The underside of a keychain tool's long handle needs a cover that hides a nail file and also stores a pair of tweezers, which a fingernail can draw out toward the tail. With the handle's pivot as origin, x toward the tail and depth from mid-plane, the handle's wall is at 2.36 mm and the outside limit at 7.2 mm; a 3.1 mm pin passes at the origin with a 5.2 mm screw head seated at 5.76 mm, and a 2 mm rivet at (53.6, 5.6) with its head at 5.6 mm. From x = −2.2 to 33 a flange of the handle stands beside the cover, its inner face at y = 3.54, or 3.32 at its free end by the pivot; from x = 11.5 on, a bend of 1.15 mm inner radius joins it to the wall. The file fills depths 3.29 to 4.50 between y = −5.1 and −0.2, as far as x = 46, and up to y = 3.3 at its heel round the pin, must rest against something when shut, and has its nail slot at x = 18 to 26, y = −2.7. The tweezers are 2.2 mm wide strips, 0.46 mm thick, from x = 13 to 46, rising 0.8 mm at a crown near x = 31. Past x = 44.5 one strip widens to a bent grip, which reaches x = 48.6 and 6.58 mm depth and must stop on the cover. Yearly: 200,000.

Ribs, a boss and a channel in one piece call for moulding, and the volume pays for the tool. I choose 30 % glass-filled nylon 6, in a two-plate mould parted at 4.8 mm depth, with 1° of draft on the outlines. The holes and the step at the pivot have half a degree, since straight walls, up to 3.24 mm deep, would drag on the mould's steel. The holes are narrowest toward the outside, so their pins stand on the mould's inner half; the deepest, the rivet's, widens by 0.06 mm on its way in.

Outside that face lies a 2.4 mm plate; inside it, ribs rise 1.75 mm beside the file. They form a channel for the tweezers, which the handle's wall closes. The inner rib is also the shut file's stop. A nub of about 0.3 mm at x = 34.3 catches the tweezers' crown. Past x = 44.5 the plate is cut back so a nail can reach their grip, which stops on the edge there.

A 6 mm boss round the pin holds the file 0.3 mm off the plate, so its teeth don't rub. A notch in the plate's edge bares the file's nail slot. At the pivot the plate steps down to 5.76 mm, which sinks the screw head level with the outside. The tail fills the space to the wall, so the rivet clamps it solidly.

The part in FreeCAD (millimetres):

```python
"""Scale: the cover, about the handle's pivot. Z = 0 is the mid-plane, and depths lie along -Z."""

import FreeCAD as App
import Part
from FreeCAD import Vector
from math import copysign, radians, tan

SHEET = 0.76
PLATE = 1.52  # thickness of the knife in the tool's other handle, not of this cover's plate
FILE_T = 1.21
WASHER_T = 0.91
PLAY = 0.02
INSIDE = 1.6  # depth of the handle wall's inner face
OUTSIDE = INSIDE + SHEET
TOOL_Z = OUTSIDE + WASHER_T + PLAY  # depth where the file begins
SEAT_Z = TOOL_Z + PLATE + WASHER_T + 2 * PLAY  # depth of the screws' heads
DEPTH = 7.2  # of the underside
POST_D = 3.1
RIVET_D = 2
LONG_RIVET = (53.6, 5.6)
FILE_EDGE = -0.2
FILE_TAPER = 41
LEAF_T = 0.46
LEAF_TIP = 13
LEAF_CROWN = 31
LEAF_KNEE = 40
LEAF_RISE = 5
CROWN_H = (LEAF_KNEE - LEAF_CROWN) * tan(radians(LEAF_RISE))
GRIP_AT = 44.5
FILE_GAP, BOSS_D, DRAFT = 0.3, 6, 1
SCALE_Z, SCALE_TAIL_Z = TOOL_Z + FILE_T + FILE_GAP, 5.6
SCALE = [(-3.2, -3.3, 3.1), (6, -4.1, 20), (16.5, -4.1, 2), (19, -1.5, 3), (25.5, -1.5, 3), (28, -4.1, 2), (39, -4.1, 10), (GRIP_AT, -1.6, 1), (GRIP_AT, 1.5, 0.3),
         (49, 1.5, 1), (51, 3.8, 0.5), (50.4, 6.5, 0.5), (42, 4.5, 30), (34, 3.4, 20), (12, 3.4, 20), (-3.2, 3.1, 3.1)]
SCALE_TAIL = [(49.2, 3.2, 0.3), (53.6, 3.3, 4), (63, 9.6, 0.8), (62, 11.4, 0.8), (55, 8, 20), (48.6, 6.3, 0.5)]
SCALE_HOLES = [(0, 0, POST_D + 0.3), (*LONG_RIVET, RIVET_D + 0.2), (7.5, -1.4, 3), (12.2, -1.9, 2.4), (32, -1.9, 2.4), (36, -1.9, 2.4)]
SCALE_STEP, SCALE_ROUND = 3.2, 0.4
HOLE_SLOPE = tan(radians(0.5))  # draft of the holes and of the step at the pivot
RIB_W, RIB_Z, NUB_AT, NUB_H = 0.85, 3.05, 34.3, 0.3
CHANNEL_FROM, CHANNEL_Y = LEAF_TIP - 0.5, FILE_EDGE + PLAY + RIB_W
LEAF_Y = CHANNEL_Y + PLAY + LEAF_T
CHANNEL_TOP = LEAF_Y + CROWN_H + LEAF_T
RIBS = [(CHANNEL_FROM, CHANNEL_Y, 0.3), (FILE_TAPER, CHANNEL_Y, 4), (GRIP_AT - 0.2, -0.4, 0.2), (GRIP_AT - 0.4, -1, 0.2), (FILE_TAPER, CHANNEL_Y - RIB_W, 5),
        (CHANNEL_FROM - RIB_W, CHANNEL_Y - RIB_W, SCALE_ROUND), (CHANNEL_FROM - RIB_W, CHANNEL_TOP + RIB_W, SCALE_ROUND), (37, CHANNEL_TOP + RIB_W, 10), (50, 4.2, 0), (50, 3.15, 0),
        (NUB_AT + 2, CHANNEL_TOP, 1), (NUB_AT, CHANNEL_TOP - NUB_H, 1), (NUB_AT - 1.2, CHANNEL_TOP, 1), (CHANNEL_FROM, CHANNEL_TOP, 0.3)]


def outline(corners, z, inset=0):
    """Wire through counterclockwise corners (x, y, radius), moved inward by inset."""
    bends = []
    for before, (x, y, r), after in zip(corners[-1:] + corners[:-1], corners, corners[1:] + corners[:1]):
        corner = Vector(x, y, z)
        u = (corner - Vector(before[0], before[1], z)).normalize()
        v = (Vector(after[0], after[1], z) - corner).normalize()
        inward = Vector(-u.y, u.x, 0)
        half = u.cross(v).z / (1 + u.dot(v))  # tangent of half the turn
        corner = corner + (inward - u * half) * inset
        if r == 0:
            bends.append([corner])
            continue
        radius = copysign(r, half) - inset  # negative in a hollow corner
        start = corner - u * (radius * half)
        end = corner + v * (radius * half)
        centre = start + inward * radius
        middle = centre + (corner - centre).normalize() * abs(radius)
        bends.append([start, middle, end])

    edges = []
    for before, bend in zip(bends[-1:] + bends[:-1], bends):
        edges.append(Part.LineSegment(before[-1], bend[0]).toShape())
        if len(bend) == 3:
            edges.append(Part.Arc(*bend).toShape())
    return Part.Wire(edges)


def drafted(corners, depth):
    """From the mould's parting face to a depth, with draft."""
    inset = abs(SCALE_Z - depth) * tan(radians(DRAFT))
    wires = [outline(corners, -SCALE_Z), outline(corners, -depth, inset)]
    return Part.makeLoft(wires, True, True)


part = drafted(SCALE, DEPTH)
underside = min(part.Faces, key=lambda face: face.CenterOfMass.z)
part = part.makeFillet(SCALE_ROUND, underside.Edges)

# seat of the screw's head
seat = [(SCALE_STEP - 10, -SEAT_Z), (SCALE_STEP, -SEAT_Z), (SCALE_STEP + 2 * HOLE_SLOPE, -SEAT_Z - 2), (SCALE_STEP - 10, -SEAT_Z - 2)]
profile = Part.makePolygon([Vector(x, -5, z) for x, z in seat + seat[:1]])
part = part.cut(Part.Face(profile).extrude(Vector(0, 10, 0)))

part = part.multiFuse([
    drafted(SCALE_TAIL, SCALE_TAIL_Z),
    drafted(SCALE_TAIL, OUTSIDE),
    drafted(RIBS[::-1], RIB_Z),  # listed clockwise
    Part.makeCylinder(BOSS_D / 2, FILE_GAP - PLAY, Vector(0, 0, -SCALE_Z)),
]).removeSplitter()

# d is the width at the underside's depth, and the holes widen inward
for x, y, d in SCALE_HOLES:
    part = part.cut(Part.makeCone(d / 2, d / 2 + DEPTH * HOLE_SLOPE, DEPTH, Vector(x, y, -DEPTH)))

result = part
Part.show(result)
```
